At the back of a show robot's waist a green circuit board stands upright, and visitors are meant to see it. We need five mounts a year to hold it. The board is 130 × 56 mm, with its lower edge 5 mm above an aluminium plate. Take the plate's top and the board's soldered face as datums. The fixing holes are at x = −60, 56 and 31 mm up, and at x = 60, 56 and 10 mm up.

The plate offers M3 threads at x = ±40, 8 mm in front of the soldered face. A cover closes over the back, 130.6 mm wide inside, and its side screws enter the mount 20 mm up and 9 mm in front of that face, through lugs that stand 130 mm apart. Leads pass over the board's top edge and down in front, and must not touch the solder points, which carry 12 V at up to 26 A. Plugs are pushed in by hand.

Clear PETG insulates and lets the green board show. At this number it is printed, in one piece.

A foot bar 10 mm wide and 4 mm thick is screwed to the plate. An upright at each end, 10 × 8 mm, takes the push of the plugs close to the board's fixings. Four 7 mm bosses end at the soldered face, with pilot holes for tapping screws, so the board needs no nuts.

Between the uprights stands a 1.5 mm wall, 3.5 mm in front of the soldered face. That leaves room for the pins and keeps the leads off them. At the top a thin lip turns back as far as the soldered face, 0.5 mm above the board's edge, and closes the gap under the leads that cross there. Pilot holes 8.5 mm deep in the two ends take the cover's screws. At 130 mm wide the frame has 0.3 mm of play a side between the cover's walls. The lugs have none: they bear on the frame's ends, and spring a little if the print comes out wide.

The part in CadQuery (millimetres):

```python
"""Board frame. Clear, like the cover, so that the green board shows.

Drawn in the torso's own coordinates: the plate's top is z = 902, the board's soldered face y = 52, and +y points to the back.
"""

import cadquery as cq

CLEAR = {1.7: 1.9, 2: 2.2, 2.2: 2.6, 2.5: 2.7, 2.9: 3.4, 3: 3.4, 4: 4.5, 5: 5.5}
PILOT = {1.7: 1.3, 2.2: 1.7, 2.9: 2.3}  # for tapping screws in plastic
WAIST_Z = 898
WAIST_T = 4
BOARD = (130, 56)
BOARD_Y = 52
BOARD_Z = 935
BOARD_HOLES, BOARD_FEET = [(-60, -23), (-60, 2), (60, -23), (60, 23)], [(-40, 44), (40, 44)]
BOARD_WALL = (47, 48.5)
BOARD_COVER_SCREW = (43, 922)


def block(x, y, z):
    return cq.Workplane(origin=(x[0], y[0], z[0])).box(x[1] - x[0], y[1] - y[0], z[1] - z[0], centered=False)


foot, y, half, top = WAIST_Z + WAIST_T, BOARD_FEET[0][1], BOARD[0] / 2, BOARD_Z + BOARD[1] / 2
seats = [(x, BOARD_Z - down) for x, down in BOARD_HOLES]

part = block((-half, half), (y - 5, y + 5), (foot, foot + 4))
for x, _ in BOARD_HOLES[::2]:
    part = part.union(block((x - 5, x + 5), (y - 5, y + 3), (foot, top)))
part = part.union(block((-half, half), BOARD_WALL, (foot, top + 2)))
part = part.union(block((-half, half), (BOARD_WALL[0], BOARD_Y), (top + 0.5, top + 2)))

# XZ looks along -y, so these run forward from the board's face
board_face = cq.Workplane("XZ", origin=(0, BOARD_Y, 0))
part = part.union(board_face.pushPoints(seats).circle(7 / 2).extrude(BOARD_Y - y))

for side in (-1, 1):
    part = part.cut(
        cq.Workplane("YZ", origin=(side * half, 0, 0))
        .pushPoints([BOARD_COVER_SCREW])
        .circle(PILOT[2.9] / 2)
        .extrude(-side * 8.5)
    )
part = part.cut(board_face.pushPoints(seats).circle(PILOT[2.9] / 2).extrude(BOARD_Y - (y - 5)))
part = part.cut(
    cq.Workplane("XY", origin=(0, 0, foot)).pushPoints(BOARD_FEET).circle(CLEAR[3] / 2).extrude(4)
)

result = part
```
